Design the toothed wheel that drives a rubber track belt with steel cores. The belt has a 72 mm pitch and runs round the wheel with its inner face at 114 mm radius and its cores at 126 mm. The teeth run in a channel 20 mm wide, which the cores bridge, and enter the openings between them, 38 mm long. The wheel sits on a gearmotor hub with a 140 mm spigot and eight M10 threads on a 165 mm circle, the first 22.5° from the horizontal. Torque is 400 N m, with peaks of 600 N m, in grit and mud. Owners replace it themselves when it wears. Two go on each machine, so 300 a year.

Grit wears the teeth long before load breaks them, so I cut the wheel from 450 HB wear plate. A laser gives the finished tooth shape in hard plate, with no gear cutting or heat treatment.

Eleven teeth at 72 mm pitch give 11 × 72 / 2π = 126 mm, the radius of the belt's cores. The 228 mm disc is level with the belt's inner face but runs inside the channel, so it carries the belt only by the cores that bridge it. Each millimetre between disc and cores lets the belt sink, and leaves the wheel 2π / 11 = 0.57 mm a tooth short of the belt's pitch. The cores' underside must therefore be measured on a belt before the plate is cut, and the disc's radius made to match it. The teeth rise to 130 mm radius and taper from about 25 mm at the disc to 12 mm, with 5 mm corners, so that they enter the 38 mm openings freely. The 19.05 mm plate leaves about 0.5 mm a side in the channel.

At peak torque one tooth alone takes 600 / 0.126 = 4.8 kN, which bends its root with about 29 MPa. The bore is 140.4 mm to slip over the spigot, and eight 11 mm holes let an owner unbolt the wheel.

The part in CadQuery (millimetres):

```python
"""Sprocket."""

import cadquery as cq

T19 = 19.05
CLEAR = {3: 3.4, 4: 4.5, 5: 5.5, 6: 6.6, 8: 9, 10: 11, 12: 13.5, 16: 17.5}
BELT_INNER = 114
TEETH, TOOTH_TIP = 11, 130
HUB_D = 140
HUB_CIRCLE = 165

tooth = (
    cq.Workplane("XY")
    .polyline([(BELT_INNER - 4, -14), (TOOTH_TIP, -6), (TOOTH_TIP, 6), (BELT_INNER - 4, 14)])
    .close()
    .extrude(T19)
    .edges("|Z and >X")
    .fillet(5)
)

part = cq.Workplane("XY").circle(BELT_INNER).extrude(T19)
for k in range(TEETH):
    part = part.union(tooth.rotate((0, 0, 0), (0, 0, 1), 360 / TEETH * k))

# The first tooth points along -X
part = part.rotate((0, 0, 0), (0, 0, 1), 180)

result = (
    part.faces(">Z")
    .workplane(origin=(0, 0, 0))
    .hole(HUB_D + 0.4)
    .faces(">Z")
    .workplane(origin=(0, 0, 0))
    .polarArray(HUB_CIRCLE / 2, 22.5, 360, 8)
    .hole(CLEAR[10])
)
```
